A guard opening is watched by a light curtain, except for a strip beside one post where machinery passes through; a clear pane must close that strip. Take the post's centreline as x = 0 and the deck as y = 0. The curtain's field begins at x = 178, 20 mm behind the post's outer face, and the roof is at y = 1,100. These pass through: a feeder base, x = 100 to 245, up to y = 20; a shelf and vibrator, x = 85.5 to 169.5, y = 135 to 310; a track, x = 102.5 to 152.5, up to y = 401; a beam, x = 80 to 95, y = 440 to 610, with two 15 mm rails on it, at y = 470 and 580, that reach x = 105; and a 27 mm cylinder at (137, 525). Inside the guard a carriage runs on the rails, to within 19 mm of the pane, and reaches x = 146. The vibrator shakes by 0.3 mm. The post is 40 mm wide, with a slot for nuts at y = 175, 205, 935 and 965. 36 a year.

The pane has to follow a crowded outline closely, yet touch nothing that moves. Laser-cut acrylic, 5 mm thick, gives any outline without tooling and lets the operator see the feeder. It runs from x = -18, on the post, to x = 185, which overlaps the curtain's field by 7 mm, and from y = 2 to 1,098.

Its lower edge steps round shelf, vibrator and track with about 3 to 4 mm of room, ten times the vibration. A window of 19 x 174 mm, with a notch for each rail, clears beam and rails by 2 mm, and a 30 mm hole clears the cylinder by 1.5 mm. Corners have a 3 mm radius, because acrylic cracks from sharp ones. Only the post can hold it, so four 6.6 mm holes lie in two pairs, 760 mm apart. With M5 screws and washers they let the pane shift by 0.8 mm until the gaps are even.

This pane alone doesn't close the strip. It goes on from the post's side, so below y = 405 it can't reach past the machinery. That leaves a slot of 25.5 mm between the track and the curtain's field, and more under the shelf. ISO 13857 asks for 850 mm behind such a slot, and the carriage runs within 100 mm. So a second 5 mm pane is asked of the feeder base's designer, and the machine mustn't run without it. It slides in from the curtain's side, from x = 173 to 200 and y = 22 to 430, widened to x = 156 above y = 314. Two tongues reach from it to x = 86: one below y = 132, under the shelf, and one from y = 153 to 185, because the vibrator stands on feet 38 mm high and a hand would pass between them.

The second pane laps this one's outer face above the track, where an M5 screw and nut join them through a 6.6 mm hole in each, at (165, 418). A 30 x 30 x 3 mm angle holds its foot to the feeder base, which needs a tapped M5 hole for that at x = 187, 30 mm outside the post's outer face.

A window with a straight edge at x = 107 would leave a slot 12 mm wide beside the rails, which needs 100 mm to the carriage and has 19. So the edge stands at x = 97, 2 mm from the beam, and goes out to x = 107 only for 19 mm of height at each rail.

The curtain's field lies 20 mm behind this pane and 25 mm behind the second, so fingers could slip round their free edges undetected. ISO 13857 asks for 120 and 850 mm behind such slots, and the carriage comes within 39 mm of this pane's edge. So a 3 mm acrylic strip is cemented on edge behind each pane, at x = 173 to 176, and reaches 10 mm past the field. It is matt black, so that it doesn't mirror the beams. This pane's strip is 30 mm deep and runs from y = 405 to 1,098. The beam ends 45 mm outside the post, so the pane is brought across 80 mm out, where the strip passes the beam's end, and then pushed home. The second pane's strip, asked for with it, is 35 mm deep and runs from y = 36 to 403, so that it slides in over the curtain's receiver, whose top is at y = 33. The slot of 10 mm left between receiver and pane needs 80 mm, and the carriage is over 400 mm above it.

The model, in CadQuery, has this pane in one with its strip:

```python
"""Spiral bay pane. With a second pane on the feeder base it fills the strip of the bay in which infeed and loader stand; the light curtain watches the rest.

The post's centreline is at x = -240 here, and the deck at y = 0.
"""

import cadquery as cq


def pm(size):
    return -size, size


CLEAR = {3: 3.4, 4: 4.5, 5: 5.5, 6: 6.6, 8: 9, 10: 11, 12: 13.5}
BAR = 40
DEPTH = 1800
DECK_Z = 740
ROOF_Z = 1880
EAVES_Z = ROOF_Z - BAR
POST_H = EAVES_Z - DECK_Z
TALL = POST_H - BAR
POSTS = {"front": (540, 920), "right": (630, 1040, 1360), "back": (540, 1150), "left": (200, 660, 1170, 1780)}  # from each wall's left end, seen from outside
GLASS_T = 5
HINGE_PITCH = 30
HINGE_FAR = 380
DIAL_AT = (800, 900)
PLATE_T = 20
STAND_V = 170
BEAM_H = 170
BEAM_T = 15
BEAM_Z = 1265
RAIL_Z = 55
BEAM_FACE = STAND_V - PLATE_T / 2 - BEAM_T
ROD_V = 103
TRACK_Z = 1070
VIBRATOR_Z = 890
SHELF_T = 15
SPIRAL_PANE_V = POSTS["left"][1] - DEPTH + DIAL_AT[1]
SPIRAL_PANE_NUTS = [(SPIRAL_PANE_V, POST_H - TALL / 2 + z) for z in pm(HINGE_FAR)]
SPIRAL_PANE_SCREWS = [(x, y + z) for z in pm(HINGE_PITCH / 2) for x, y in SPIRAL_PANE_NUTS]


def plate(corners, t, r):
    """A flat plate, its corners rounded by r."""
    return cq.Workplane("XY").polyline(corners).close().extrude(t).edges("|Z").fillet(r)


left, right, top = SPIRAL_PANE_V - 18, -55, POST_H - 2
strip = BAR / 2 + 10  # it ends 10 behind the light curtain's field
shelf, vibrator, lane, beam = VIBRATOR_Z - SHELF_T - DECK_Z - 3, TRACK_Z - DECK_Z - 16, TRACK_Z - DECK_Z + 75, BEAM_Z - DECK_Z
steps = [(-144, 2), (-144, shelf), (-158, shelf), (-158, vibrator), (-141, vibrator), (-141, lane)]
notches = [(x, y + z) for y in pm(RAIL_Z) for x, z in ((2, -9.5), (12, -9.5), (12, 9.5), (2, 9.5))]  # only the rails need the window wider
window = [(-BEAM_T - 2, -BEAM_H / 2 - 2), (2, -BEAM_H / 2 - 2), *notches, (2, BEAM_H / 2 + 2), (-BEAM_T - 2, BEAM_H / 2 + 2)]

part = (
    plate([(left, 2), *steps, (right, lane), (right, top), (left, top)], GLASS_T, 3)
    .cut(plate(window, GLASS_T, 3).translate((-BEAM_FACE, beam, 0)))
    .faces(">Z")
    .workplane(origin=(0, 0, GLASS_T))
    .pushPoints([(-ROD_V, beam)])
    .hole(30)
    .pushPoints(SPIRAL_PANE_SCREWS)
    .hole(CLEAR[6])
    .pushPoints([(-75, lane + 13)])  # the second pane is screwed on here
    .hole(CLEAR[6])
)

# matt black, cemented on edge
edge_strip = cq.Workplane("XY", origin=(-67, lane, -strip)).box(3, top - lane, strip, centered=False)

result = part.union(edge_strip)
```
